On top of a survey drone's two side frames lies a tray for its flight electronics; the battery slides in beneath. Datum: x forward, y left, z up from the ground, in mm.
- Frame tops at z = 368, M3 threads at y = ±35.6, x = -112, -26 and 50. Ahead of x = 66 the frames rise to z = 374, with their inner faces at y = ±32.6; the tray lies between them there.
- Flight board 70 x 50 at x = -28, underside z = 374, four 2.2 tapping screws at 62 x 42.
- Fan 30 square at x = 64, seat z = 374, holes at 24 pitch, two 2.9 tapping screws. It blows into a 12 x 28 duct at x = 59.5, whose top at z = 366 seals against the tray's underside through a gasket squeezed to 2 mm; another gasket seals round the fan at z = 385.
- Roof screws: M3 threads at x = -41 and -11, y = ±31, top at z = 380.
- Glued on: aerials at x = -104 and 94, inertial module at x = 33.
- Battery top at z = 364 at x = -133.5, falling forward by 0.55 degrees; it must not lift.
- In a hard landing the frames press inward with about 310 N.
- Leads pass up and down. 2,000 a year.

Seats at three heights, a sealed well and ribs on the underside would take a dozen pieces in sheet metal. One moulding does it, in PA6-GF30, which is stiff enough for the frames' inward push and holds tapping screws and melted-in inserts.

The floor is 2 mm thick. Four short posts lift the flight board to z = 374, and four stouter pillars, 8.4 mm wide, carry the inserts at 380. A wall 1.7 mm thick surrounds the fan up to the gasket, so wet air goes down through the opening in the floor; a notch at its rim lets the fan's lead out.

Underneath, two ribs 150 mm long stop the battery from lifting. They are cut along the pack's slope and stay 0.4 mm above it, so it slides freely. A 50 x 30 mm window under the flight board saves mass, and six smaller ones pass the leads.

The part in CadQuery (millimetres):

```python
"""Upper deck."""

import math
import cadquery as cq

CORNER_R = 0.9
RIB_R = 0.6
RAIL_SCREWS = (-41, -11)
RAIL_SCREW_Y = 31
FRAME_Y = 32.6
PAD_Y = 38
FRAME_TOP = 368
GUIDE_PLAY = 0.2
TOP_SCREWS_X = (-112, -26, 50)
DUCT_X = 59.5
DUCT = (12, 28)
WELL = 30.6
WELL_Z = 385
UPPER_DECK_T, PILLAR_Z = 2, 380
FLIGHT_X = -28
FLIGHT_Z = 374
FLIGHT_HOLES = (62, 42)
FAN_X = 64
FAN_Z = 374
FAN_PITCH = 24
PACK_Z = 317
PACK_REAR = -133.5
PACK_SIZE = (64.4, 94)
PACK_DRAFT = 0.55
X = cq.Vector(1, 0, 0)
Z = cq.Vector(0, 0, 1)


def slope(degrees):
    return math.tan(math.radians(degrees))


def post(at, along, d, length, draft):
    """A round boss or bore; it narrows by the draft as it goes."""
    return cq.Solid.makeCone(d / 2, d / 2 - length * slope(draft), length, cq.Vector(*at), along)


def bores(points, z, d, depth):
    """Straight round bores that go down from a height."""
    return cq.Workplane("XY", origin=(0, 0, z)).pushPoints(points).circle(d / 2).extrude(-depth)


def windows(points, size, radius):
    """Rounded rectangular openings through the deck."""
    return (
        cq.Workplane("XY", origin=(0, 0, FRAME_TOP))
        .pushPoints(points)
        .rect(*size)
        .extrude(UPPER_DECK_T)
        .edges("|Z")
        .fillet(radius)
    )


def pad(at, along, size, radius, length, draft=0.0):
    """A rounded rectangular pad or pocket that stands on a plane, with draft."""
    shrink = length * slope(draft)
    foot = cq.Sketch().rect(*size).vertices().fillet(radius)
    head = (
        cq.Sketch()
        .rect(size[0] - 2 * shrink, size[1] - 2 * shrink)
        .vertices()
        .fillet(max(radius - shrink, 0.25))
    )
    return (
        cq.Workplane(cq.Plane(at, X, along))
        .placeSketch(foot, head.moved(cq.Location(cq.Vector(0, 0, length))))
        .loft(ruled=True)
    )


def rim(at, along, inside, wall, radius, length, draft=0.0):
    """A rectangular wall that stands on a plane round an opening, and thins by the draft as it rises."""
    outside = [v + 2 * wall for v in inside]
    return pad(at, along, outside, radius + wall, length, draft).cut(
        pad(at, along, inside, radius, length, -draft)
    )


PILLARS = [(x, side * RAIL_SCREW_Y) for x in RAIL_SCREWS for side in (1, -1)]
EDGE_Y = (FRAME_Y + PAD_Y) / 2 + 0.3
FLIGHT_SCREWS = [(FLIGHT_X + dx * FLIGHT_HOLES[0] / 2, dy * FLIGHT_HOLES[1] / 2) for dx in (1, -1) for dy in (1, -1)]
FAN_HOLES = [(dx * FAN_PITCH / 2, dy * FAN_PITCH / 2) for dx in (1, -1) for dy in (1, -1)]
FAN_SCREWS = [(FAN_X + d * FAN_PITCH / 2, d * FAN_PITCH / 2) for d in (1, -1)]
PILLAR_D = 8.4
FLIGHT_POST_D = 5.2
TOP = FRAME_TOP + UPPER_DECK_T


def is_post_foot(edge):
    """The circles where the pillars and the flight posts meet the deck, behind the fan's well."""
    c = edge.Center()
    return (
        edge.geomType() == "CIRCLE"
        and abs(c.z - TOP) < 0.01
        and c.x < FAN_X - WELL
        and any(abs(edge.radius() - d / 2) < 0.001 for d in (PILLAR_D, FLIGHT_POST_D))
    )


def is_rib_or_fan_crease(edge):
    """The feet of the ribs, and the inside edges round the fan's well and pads."""
    c = edge.Center()
    if abs(c.z - FRAME_TOP) < 0.01:
        return 17 < abs(c.y) < 19
    dx, dy = abs(c.x - FAN_X), abs(c.y)
    reach = max(dx, dy)
    if reach > WELL / 2 + 1.8:
        return False
    if abs(c.z - TOP) < 0.01:
        return dx > 9 or dy > 15  # all but the duct's edge
    return TOP < c.z < FAN_Z - 0.01 and reach > WELL / 2 - 0.1  # pads against the well


def make_upper_deck():
    half = [(-120, 39), (56, 39), (62, 31), (107, 31)]
    deck = (
        cq.Workplane("XY", origin=(0, 0, FRAME_TOP))
        .polyline(half + [(x, -y) for x, y in half[::-1]])
        .close()
        .extrude(UPPER_DECK_T)
        .edges("|Z")
        .fillet(3)
    )
    deck = deck.cut(windows([(DUCT_X + 1, 0)], (DUCT[0] - 2, DUCT[1]), 1))
    deck = deck.cut(windows([(FLIGHT_X, 0)], (50, 30), 4))
    cable_ways = [(x, side * 25) for x in (46, 88) for side in (1, -1)] + [(-78, 26), (-78, -26)]
    deck = deck.cut(windows(cable_ways, (12, 7), 2.5))
    deck = deck.cut(bores([(x, side * EDGE_Y) for x in TOP_SCREWS_X for side in (1, -1)], TOP, 3.4, UPPER_DECK_T))

    for side in (1, -1):
        deck = deck.union(pad((-43, side * 18, FRAME_TOP), -Z, (150, 1.5), 0.6, 6, 1))  # holds the battery down
    # the ribs end on the slope of the battery's top
    pack_top = PACK_Z + PACK_SIZE[1] / 2 + 2 * GUIDE_PLAY
    front = 40
    below = (
        cq.Workplane("XZ")
        .polyline([
            (PACK_REAR, pack_top),
            (front, pack_top - (front - PACK_REAR) * slope(PACK_DRAFT)),
            (front, pack_top - 20),
            (PACK_REAR, pack_top - 20),
        ])
        .close()
        .extrude(30, both=True)
    )
    deck = deck.cut(below)

    for x, y in PILLARS:
        deck = deck.union(cq.Workplane(obj=post((x, y, TOP), Z, PILLAR_D, PILLAR_Z - TOP, 1)))
    for x, y in FLIGHT_SCREWS:
        deck = deck.union(cq.Workplane(obj=post((x, y, TOP), Z, FLIGHT_POST_D, FLIGHT_Z - TOP, 1)))
    deck = deck.cut(bores(FLIGHT_SCREWS, FLIGHT_Z, 1.7, 7))

    deck = deck.union(rim((FAN_X, 0, TOP), Z, (WELL, WELL), 1.7, 2.5, WELL_Z - TOP, 0.6))  # the fan's well
    deck = deck.cut(pad((FAN_X - WELL / 2, 6, WELL_Z - 2), Z, (6, 1.4), 0.3, 3, -3))  # way of its lead
    for x, y in FAN_HOLES:
        deck = deck.union(pad((FAN_X + 1.05 * x, 1.05 * y, TOP), Z, (6.6, 6.6), 1.5, FAN_Z - TOP, 1))

    deck = deck.edges().filter(is_post_foot).fillet(CORNER_R)
    deck = deck.edges().filter(is_rib_or_fan_crease).fillet(RIB_R)

    deck = deck.cut(bores(FAN_SCREWS, FAN_Z, 2.3, 7))
    deck = deck.cut(bores(PILLARS, PILLAR_Z, 4, 4))
    for x, y in PILLARS:
        deck = deck.cut(cq.Workplane(obj=post((x, y, PILLAR_Z - 4), -Z, 3.6, 6, 1)))
    return deck


result = make_upper_deck()
```
